On a glove that reads finger curl from a cord, this part holds a straight cord guide, 2.5 mm across and 40 mm long, along the crown of the ring finger's first segment. The gloved finger is a cylinder of 12 mm radius there. Measured from the knuckle joint, the next joint is 45 mm on; the part must stay at least 3.5 mm clear of the first and 1 mm clear of the second, and the guide's ends must overhang it. Round the finger from the crown, it may reach 75 degrees toward the middle finger but only 47 degrees toward the little finger, whose own hardware closes in during a fist. A snagged cord at 20 N, turning by 40 degrees, presses either end of the guide with 14 N. It is worn indoors against stretch cloth, and one is needed a year.

The part has to spread a 14 N push over soft cloth without reaching the neighbouring finger. It is 0.76 mm 5052 sheet, laser-cut and rolled to a 12 mm inside radius, which needs no dedicated tool for a single piece.

The length is 39.5 mm: 45 mm less 4 mm at the knuckle and 1.5 mm at the next joint. The 40 mm guide then stands out 0.25 mm at each end, and the cord cannot touch the sheet's edge.

The plate wraps 116 degrees and is symmetrical, so the blank is a plain rectangle, 39.5 by 25.1 mm. It sits turned 14 degrees toward the middle finger, reaching 72 degrees on that side and 44 on the other. The guide therefore lies 14 degrees off the plate's own centreline. All four corners have a 6 mm radius and the edges are polished, so they do not catch the cloth.

CAD program (CadQuery, mm):

```python
"""Ring base plate.

x runs along the finger's axis toward the fingertip, from the plate's rear edge, 4 mm past the knuckle joint.
z points out through the plate's centreline, which lies 14 degrees from the finger's crown, toward the middle finger (+y).
"""

import math
import cadquery as cq

DIGITS = ("Index", "Middle", "Ring", "Little", "Thumb")
FINGERS = DIGITS[:4]
LENGTHS = {"Index": (47, 21), "Middle": (47, 23), "Ring": (45, 23), "Little": (30, 19), "Thumb": (30,)}  # joint to joint
RADII = {"Index": (13, 12, 11), "Middle": (13, 12, 11), "Ring": (12, 12, 11), "Little": (10, 10, 9.5), "Thumb": (12, 11)}  # over the cloth
PLATE_T = 0.76  # 0.030 in sheet
PLATE_HALF = {13: 68, 12: 72, 11: 75, 10: 80, 9.5: 80}  # half the angle that a plate wraps, by its radius
FLANK_CUT = {("Ring", 0): 28, ("Little", 0): 16}  # the angle taken off these base plates' outer flanks, which clear their neighbours in a fist
JOINT_GAP = {**dict.fromkeys(FINGERS, 1.5), "Thumb": 2.5}  # a plate stops so far from a joint
KNUCKLE_GAP = 4
BASE_CORNERS = (6, 6)
MIDDLE_CORNERS = (3, 6)


def gap_before(digit, k):
    return JOINT_GAP[digit] if k else KNUCKLE_GAP


def plate_length(digit, k):
    return LENGTHS[digit][k] - gap_before(digit, k) - JOINT_GAP[digit]


def in_plan(blank, across):
    """A blank's outline as seen from above once it is rolled; across gives the y of each line of the blank."""
    traces = [[(x, across(y)) for x, y in corner] for corner in blank]
    plan = cq.Workplane("XY").moveTo(*traces[0][0]).spline(traces[0][1:], includeCurrent=True)
    for points in traces[1:]:
        plan = plan.lineTo(*points[0]).spline(points[1:], includeCurrent=True)
    return plan.close()


def plate_blank(r, length, corners, half):
    """Points along the four rounded corners of the flat blank, counterclockwise from the front."""
    rear, front = corners
    edge = math.radians(half) * (r + PLATE_T / 2)
    arcs = (
        (length - front, edge - front, front, 0),
        (rear, edge - rear, rear, 90),
        (rear, rear - edge, rear, 180),
        (length - front, front - edge, front, 270),
    )
    return [
        [(x + c * math.cos(math.radians(start + 15 * k)), y + c * math.sin(math.radians(start + 15 * k))) for k in range(7)]
        for x, y, c, start in arcs
    ]


def rolled_plate(r, length, corners, half):
    plan = in_plan(plate_blank(r, length, corners, half), lambda v: r * math.sin(v / (r + PLATE_T / 2)))
    finger = cq.Workplane("YZ").cylinder(3 * length, r).intersect(plan.extrude(2 * r))
    seat = finger.faces(">Z").val()
    return cq.Workplane(obj=seat.thicken(PLATE_T))


def plate_sizes(digit, k):
    return RADII[digit][k], plate_length(digit, k), MIDDLE_CORNERS if k else BASE_CORNERS, PLATE_HALF[RADII[digit][k]] - FLANK_CUT.get((digit, k), 0) / 2


result = rolled_plate(*plate_sizes("Ring", 0))
```
